Replaceable shield for the upper wall of a plasma etch chamber. Heights count down from the chamber's top face.

- Chamber bore: 300 mm, with a recess 306.6 mm across and 3 mm deep at the top. A flat lid closes over it.
- The lid is hinged at the rear and opens 75 degrees. Its rear edge then stands 25.8 mm above the top face, 146.4 mm behind the chamber's axis. Four M6 shoulder screws hold its 7 kg under the leaves of its hinges, which are 70 mm long and take 8 N m each to turn, and its cable is tied to it in two places.
- A gas plate 270 mm across hangs from the lid and must stay clear.
- Below, a second liner ends at 93 mm. At the front a 2 mm pin stands 3 mm out of its edge, at radius 147.85 mm.
- Wall openings to keep free: at the rear a wafer slot 223 x 33 mm, centred at 53 mm; at the front a 16 mm sight hole at 43 mm, and an 8 mm gauge hole 20 mm to its right at 12 mm.
- Sees CHF3, CF4 and oxygen plasma, and runs hotter than the chamber wall.
- Lifted out from above by hand, without tools.
- 200 a year.

This liner takes the plasma's wear in place of the chamber wall and must come out without tools. So it simply hangs in the bore by a lip, 306 mm across and 3 mm thick, that lies flush in the recess under the lid.

It is turned from 6061-T6, its openings are milled, and it is hard anodised against the plasma. The wall is 3.7 mm thick.

- **Fit:** the outside is 299.4 mm, which leaves 0.3 mm all round. The lip has the same play, so the liner can run 0.3 / (153 × 23e-6) = 85 K hotter than the chamber before it binds. The lower edge is tapered over 2 mm to find the bore.
- **Height:** 92.5 mm leaves 0.5 mm above the lower liner, so the lip alone carries it.
- **Bearing:** a 5 mm notch in the lower edge drops over the pin and holds the slot in line to about 1 mm.
- **Openings:** slot, sight hole and gauge hole repeat those of the wall.
- **Removal:** the liner must rise 92.5 mm to leave the bore, but the open lid stands over its rear and would stop it after 25.8 mm. So the lid must come off first. As drawn that takes a hexagon key, so the liner does not yet come out without tools. For the lid to come off by hand, its designer is asked for knurled heads on the hinges' four M6 shoulder screws, 14 mm across as they stand 18 mm apart, and for releasable ties on the lid's cable; the lid has neither yet, and must get both before the liner is made. Shut, the lid lies under the hinges' leaves, and folding one up takes 8 / 0.07 = 114 N at its tip, too much for fingertips. So the lid is opened and its cable untied and unplugged; a second person then holds the lid while the screws are turned out, and lifts it away. The leaves stay behind, clear of the liner, which rises straight, with fingertips in its slot and sight hole.
- **Lid's hold:** fingers turn such a head tight with about 0.5 N m, which clamps it with 0.5 / (0.2 × 0.006) = 417 N. Opening the lid against a hinge's 8 N m pulls at the screw nearer the hinge's pin, 44 mm from it, with 8 / (0.070 - 0.044) = 308 N. That leaves little to spare, so each head is checked by hand before the lid is opened. A loose screw must still turn ten times before it lets go.

The part in build123d (millimetres):

```python
"""Upper liner."""

from functools import cache
from build123d import *

Y = Vector(0, 1, 0)
BODY_H = 175
BORE_R = 150
FLOOR_T = 22
SLIT_Z, SLIT_W, SLIT_H, SLIT_R = 122, 223, 33, 4  # slit 200 low
WINDOW_Z = 132
SIGHT_D = 16
GAUGE_PORT_X = 20
GAUGE_Z = 163
GAUGE_PORT_D = 8
LINER_R = 149.7
LINER_WALL = 3.7
LINER_LIP_R = 153
LINER_SPLIT = 60
LINER_LIP_T = 3


def aim(at, way, x=None):
    """The place at a point whose z runs along way."""
    return Plane(at, x_dir=x, z_dir=way).location


def about(size, middle=0):
    return middle - size / 2, middle + size / 2


def rod(d, places, way, length, mode=Mode.ADD):
    with Locations(*[aim(at, way) for at in places]):
        Cylinder(d / 2, length, align=(Align.CENTER, Align.CENTER, Align.MIN), mode=mode)


def drill(d, places, way, depth):
    rod(d, places, way, depth, Mode.SUBTRACT)


def raise_sketch(sketch, span, plane=Plane.XY, mode=Mode.ADD):
    add(extrude(plane.offset(span[0]) * sketch, amount=span[1] - span[0], dir=plane.z_dir, mode=Mode.PRIVATE), mode=mode)


def block(xs, ys, zs, r=0, along="z", mode=Mode.ADD):
    """A block between limits; r rounds the edges along one axis."""
    plane, us, vs, span = {"x": (Plane.YZ, ys, zs, xs), "y": (Plane.ZX, zs, xs, ys), "z": (Plane.XY, xs, ys, zs)}[along]
    with BuildSketch() as outline:
        with Locations((sum(us) / 2, sum(vs) / 2)):
            RectangleRounded(us[1] - us[0], vs[1] - vs[0], r) if r else Rectangle(us[1] - us[0], vs[1] - vs[0])
    raise_sketch(outline.sketch, span, plane, mode)


def pocket(xs, ys, zs, r=0, along="z"):
    block(xs, ys, zs, r, along, Mode.SUBTRACT)


def turned(profile, mode=Mode.ADD, start=0, arc=360):
    """A profile of (r, z) revolved about z."""
    with BuildSketch(Plane.XZ.rotated((0, 0, start))) as section:
        Polygon(*profile, align=None)
    add(revolve(section.sketch, Axis.Z, arc, mode=Mode.PRIVATE), mode=mode)


UPPER_LINER_H = BODY_H - FLOOR_T - LINER_SPLIT - 0.5


@cache
def make_upper_liner():
    """Hangs by its lip, and a pin in the lower liner turns its slit to the body's; z = 0 is the body's top."""
    inside, low = LINER_R - LINER_WALL, -UPPER_LINER_H
    with BuildPart() as liner:
        turned([(inside, low), (LINER_R - 0.6, low), (LINER_R, low + 2), (LINER_R, -LINER_LIP_T), (LINER_LIP_R, -LINER_LIP_T), (LINER_LIP_R, 0), (inside, 0)])
        pocket(about(SLIT_W), (80, BORE_R), about(SLIT_H, SLIT_Z - BODY_H), SLIT_R, "y")
        drill(SIGHT_D, [(0, -BORE_R, WINDOW_Z - BODY_H)], Y, 10)
        drill(GAUGE_PORT_D, [(GAUGE_PORT_X, -BORE_R, GAUGE_Z - BODY_H)], Y, 10)
        drill(5, [(0, -BORE_R, low + 1)], Y, 10)
    return liner.part


result = make_upper_liner()
```
